We need the fixed frame of a belt-driven slide, 1,000 a year. Heights count from the bed, y from the centre line.

- Bed: seat 95 mm wide, M6 from below in pairs 47 apart, every 150.
- End housings stand 1,250 apart. Each hangs on four M5 studs at y ±33, heights 11 and 59, whose shanks need 20 mm of free length before the thread, and on two 4 mm dowels at y ±37, height 4. Each stud pulls with about 2 kN, and the belt pulls the housings together with up to 1.3 kN.
- Two ground steel ball tracks, 5.8 thick, 11.6 high and 1,246 long, face inwards with their backs at y ±36.4, centred at height 32. Together they carry 1,000 N down.
- A 30 mm belt runs at heights 11 and 59.
- The carriage's neck, 53 wide, leaves through the top at height 65. A 68 mm steel strip closes that opening, held by magnets 4 x 1.5 at y ±31.5.
- Sensors clamp to one side with M3 square nuts.
- The frame carries a 200 V motor, so an earth lead is screwed to the sensors' side with M4, in a bare thread.

Indoors, 10 to 40 °C.

One constant section 1,250 mm long, with slots and grooves, is a job for extrusion, in 6063-T6, anodised. I make it 85 x 65 mm.

An extruded face is not straight enough for ball tracks, so their seats are milled along the body afterwards, 11.65 mm high. The tracks' backs bear on metal. A channel 0.3 mm deep and 8 wide behind each holds an elastic adhesive, because over 20 K aluminium grows about 0.3 mm more than steel on this length.

The floor is 5 mm under the belt and 11 mm beside it, which gives the M6 screws 11 mm of thread. The top opening is 55 mm, 1 mm clear of the neck on each side, and the strip overlaps it by 6.5 mm a side.

At each end a 6.2 mm well, 20 deep, leaves the studs' shanks free, and the M5 thread starts at its floor. The lower slot in each side takes the M3 nuts; on the sensors' side two windows let them in. The earth screw's M4 thread, in that same side, is kept free of anodising, which would insulate it.

The model, in CadQuery:

```python
"""Body."""

import math
import cadquery as cq

BODY_L = 1250
BODY_W = 85
BODY_H = 65
SIDE = BODY_W / 2
BODY_EDGE = 1
OPENING = 27.5  # half the slot under the strip
FLOOR_T, WALL_Y, LIP_Z = 5, 37, 54.5
FOOT_Y, FOOT_Z, PORT_TOP, HAUNCH = 17.5, 11, 15.5, 4  # thick floor beside the return run
SLOT_LIP = 1.3
SIDE_SLOTS = [(12.5, 3.2, 5.8, 2.8), (59.5, 2.4, 4.4, 2.2)]  # height, mouth, width, depth; the lower takes DIN 562 M3 nuts
SIDE_LINES, LINE_DEPTH = (17, 43), 0.7
MAGNET_Y = 31.5
MAGNET_W = 4
MAGNET_DEPTH = 1.7
MAGNET_PLAY = 0.2
BASE_Y, BASE_PITCH, BASE_PAIRS = 23.5, 150, 8  # M6 fixing holes from below, which also pass M4 screws from above
BASE_HOLES = [((BODY_L + (2 * k + 1 - BASE_PAIRS) * BASE_PITCH) / 2, s * BASE_Y) for k in range(BASE_PAIRS) for s in (-1, 1)]
AXIS_Z = 35
PORT_Y, PORT_RISE, PORT_DEPTH = 33, 24, 12  # M5 for the housings' studs
WELL_D, WELL_DEPTH = 6.2, 20  # that thread begins at the floor of a well, in which the stud's shank is free to bend
PORTS = [(s * PORT_Y, AXIS_Z + t * PORT_RISE) for s in (-1, 1) for t in (-1, 1)]
PILOT_D = 4
PILOT_HOLE_L = 7
PILOTS = [(s * 37, 4) for s in (-1, 1)]
NUT_WINDOW, NUT_WINDOWS_X = (8, 6.5, 1.7), (60, 1190)  # the sensors' nuts enter the lower slot at +y here
EARTH_X, EARTH_Z, EARTH_THREAD = 1210, 5.5, 9  # a bare M4 thread for the earth lead, in the side at +y
BALL_Y = 30
BALL_Z = 32
RACE_T, RACE_H, RACE_GAP, RACE_PLAY = 5.8, 11.6, 0.6, 0.05  # ground from 12 x 6; its back bears on the milled seat
BOND, BOND_W = 0.3, 8  # channel in the seat for an elastic adhesive: at 50 MPa of shear modulus, 20 K give 4 MPa at the ends
RACE_Y, LEDGE_Y, LEDGE_T = BALL_Y + RACE_GAP, 32.5, 2.5
SEAT_Y, SEAT_H = RACE_Y + RACE_T, RACE_H + RACE_PLAY
PIN_PRESS = 0.02
THREAD_PITCH = {3: 0.5, 4: 0.7, 5: 0.8, 6: 1}


def facing(normal, points, tool):
    """The tool at places on a face whose outward normal is given."""
    return cq.Workplane().newObject(
        [tool.val().moved(cq.Location(cq.Plane(origin=p, normal=normal))) for p in points]
    )


def bore(d, depth):
    return cq.Workplane().circle(d / 2).extrude(-depth)


def drilled(d, depth):
    """A blind hole with the point of a 140 degree drill."""
    tip = depth + d / 2 * math.tan(math.radians(20))
    return (
        cq.Workplane("XZ")
        .polyline([(0, 0), (d / 2, 0), (d / 2, -depth), (0, -tip)])
        .close()
        .revolve(360, (0, 0, 0), (0, 1, 0))
    )


def tap_drill(size):
    return round(size - THREAD_PITCH[size], 1)


def pilot_depth(size, depth):
    return depth + 3 * THREAD_PITCH[size]


def tapped(size, depth):
    return bore(size, depth).union(drilled(tap_drill(size), pilot_depth(size, depth)))


def both(half):
    """A closed outline from its right half."""
    return [*half, *[(-u, v) for u, v in reversed(half) if u], half[0]]


def body_section(stock=0):
    """stock: left in the raceways' seats, which are milled straight."""
    seat, low, high = SEAT_Y - stock, BALL_Z - SEAT_H / 2, BALL_Z + SEAT_H / 2
    section = (
        cq.Sketch()
        .polygon(both([(SIDE - BODY_EDGE, 0), (SIDE, BODY_EDGE), (SIDE, BODY_H - BODY_EDGE), (SIDE - BODY_EDGE, BODY_H)]))
        .polygon(
            both([(FOOT_Y, FLOOR_T), (FOOT_Y + 1.5, FOOT_Z), (OPENING, FOOT_Z), (OPENING + 1.5, PORT_TOP), (WALL_Y - HAUNCH, PORT_TOP), (WALL_Y, PORT_TOP + HAUNCH),
                  (WALL_Y, low - LEDGE_T - 1.5), (LEDGE_Y, low - LEDGE_T), (LEDGE_Y, low + stock), (seat, low + stock), (seat, high - stock), (LEDGE_Y, high - stock), (LEDGE_Y, high + LEDGE_T),
                  (WALL_Y, high + LEDGE_T + 1.5), (WALL_Y, LIP_Z - 2), (WALL_Y - 2, LIP_Z), (OPENING + 1, LIP_Z), (OPENING, LIP_Z + 1), (OPENING, BODY_H)]),
            mode="s",
        )
    )
    for s in (-1, 1):
        for z, mouth, width, depth in SIDE_SLOTS:
            section = (
                section.push([(s * (SIDE - SLOT_LIP / 2), z)])
                .rect(SLOT_LIP, mouth, mode="s")
                .push([(s * (SIDE - SLOT_LIP - depth / 2), z)])
                .rect(depth, width, mode="s")
            )
        section = section.push([(s * SIDE, z) for z in SIDE_LINES]).regularPolygon(LINE_DEPTH, 4, mode="s")
        if not stock:
            section = section.push([(s * seat, BALL_Z)]).rect(2 * BOND, BOND_W, mode="s")
        section = section.push([(s * MAGNET_Y, BODY_H)]).rect(MAGNET_W + 2 * MAGNET_PLAY, 2 * MAGNET_DEPTH, mode="s")
    return section.reset()


body = cq.Workplane("YZ").placeSketch(body_section()).extrude(BODY_L)

for x, way in ((0, -1), (BODY_L, 1)):
    ports = [(x, y, z) for y, z in PORTS]
    pilots = [(x, y, z) for y, z in PILOTS]
    body = (
        body.cut(facing((way, 0, 0), ports, drilled(WELL_D, WELL_DEPTH)))
        .cut(facing((way, 0, 0), ports, tapped(5, WELL_DEPTH + PORT_DEPTH)))
        .cut(facing((way, 0, 0), pilots, drilled(PILOT_D - PIN_PRESS, PILOT_HOLE_L)))
    )

window_l, window_h, window_r = NUT_WINDOW
windows = (
    cq.Workplane("XZ", origin=(0, SIDE, 0))
    .pushPoints([(x, SIDE_SLOTS[0][0]) for x in NUT_WINDOWS_X])
    .rect(window_l, window_h)
    .extrude(SLOT_LIP + SIDE_SLOTS[0][3])
    .edges("|Y")
    .fillet(window_r)
)

body = (
    body.cut(windows)
    .cut(facing((0, 0, -1), [(x, y, 0) for x, y in BASE_HOLES], bore(6, FOOT_Z + 1)))
    .cut(facing((0, 1, 0), [(EARTH_X, SIDE, EARTH_Z)], tapped(4, EARTH_THREAD)))
)

result = body
```
